The front of a 25 kg mower rolls on two trailing casters, and this fork joins one wheel to its swivel stem. From the stem's axis and the ground, the wheel's axle lies 32 mm behind and 50 mm up, on an M8 bolt. The wheel is 100 mm across with a tread 32 mm wide and a hub 50 mm long. It turns on a stainless sleeve 51 mm long, which the bolt clamps between the fork's legs. The stem ends in a flat 27 mm foot at a height of 111 mm, with an M8 thread in its middle. Shocks reach 250 N upward and 80 N sideways at the tread. Wet grass packs round the wheel, and the fork is hosed down. Build 1,600 a year.

Strength in shocks and room for packed grass shape this fork. It is one piece of 3 mm 304 stainless, laser-cut with both legs bent down, so there is no weld to rust or crack.

The legs stand 51 mm apart, the hub's length plus 1 mm. That leaves 9.5 mm on each side of the tread, and the top plate clears the wheel by about 9 mm. The legs slant back to the axle and narrow from 40 to 27 mm on the way, since the bending falls toward the axle. Holes of 8.4 mm take the M8 screw and bolt.

The 32 mm trail turns a 250 N shock into 8 N m, which twists the plate on both sides of the stem: 3 × 4,000 / (40 × 9) = 33 MPa of shear. The shock also bends the plate beside the stem's foot with 125 × 15 / 60 = 31 MPa. An 80 N side push loads the legs with ±80 × 50 / 54 = 74 N and adds (40 × 58 + 74 × 15) / 60 = 57 MPa there. Combined, that is about 105 MPa; 304 yields at about 205.

CAD program (OpenSCAD, mm):

```openscad
// Caster fork.

$fn = 96;

BEND_R = 4;  // inner radius
CASTER_R = 50;
CASTER_HUB = 50;
CASTER_TRAIL = 32;
FORK_T = 3;
FORK_TOP = 111;
FORK_INSIDE = CASTER_HUB + 1;

half = FORK_INSIDE / 2 + FORK_T;
eps = 0.1;

leg = [
    [-20, FORK_TOP + 1, 0],
    [-20, FORK_TOP - 14, 8],
    [-CASTER_TRAIL - 18, CASTER_R - 12, 11],
    [-CASTER_TRAIL + 9, CASTER_R - 12, 11],
    [20, FORK_TOP - 14, 8],
    [20, FORK_TOP + 1, 0]
];

bent = [
    [half, 20, 0],
    [half, FORK_TOP, BEND_R + FORK_T],
    [-half, FORK_TOP, BEND_R + FORK_T],
    [-half, 20, 0],
    [-half + FORK_T, 20, 0],
    [-half + FORK_T, FORK_TOP - FORK_T, BEND_R],
    [half - FORK_T, FORK_TOP - FORK_T, BEND_R],
    [half - FORK_T, 20, 0]
];

function xy(p) = [p[0], p[1]];

// The points of corner p, between its neighbours a and b, rounded to radius r.
function corner(a, p, b, r) =
    r == 0 ? [p] :
    let (
        u = (a - p) / norm(a - p),
        v = (b - p) / norm(b - p),
        h = acos(u * v) / 2,
        c = p + (u + v) / norm(u + v) * r / sin(h),
        d = p + u * r / tan(h) - c,
        start = atan2(d[1], d[0]),
        sweep = (180 - 2 * h) * sign(cross(p - a, b - p)),
        n = ceil($fn * abs(sweep) / 360)
    )
    [for (i = [0 : n]) c + r * [cos(start + sweep * i / n), sin(start + sweep * i / n)]];

// A flat face through corners [u, v, radius].
module outline(points) {
    n = len(points);
    polygon([
        for (i = [0 : n - 1])
            each corner(xy(points[(i + n - 1) % n]), xy(points[i]), xy(points[(i + 1) % n]), points[i][2])
    ]);
}

// A side view (x, z), drawn out evenly to both sides.
module across(points, width) {
    rotate([90, 0, 0])
        linear_extrude(width, center = true)
            outline(points);
}

// An end view (y, z), drawn out from x0 to x1.
module along(points, x0, x1) {
    translate([x0, 0, 0])
        rotate([90, 0, 90])
            linear_extrude(x1 - x0)
                outline(points);
}

module caster_fork() {
    difference() {
        intersection() {
            along(bent, -60, 30);
            across(leg, 80);
        }
        translate([0, 0, FORK_TOP - FORK_T - eps])
            cylinder(d = 8.4, h = FORK_T + 2 * eps);
        translate([-CASTER_TRAIL, 0, CASTER_R])
            rotate([90, 0, 0])
                cylinder(d = 8.4, h = 60, center = true);
    }
}

caster_fork();
```
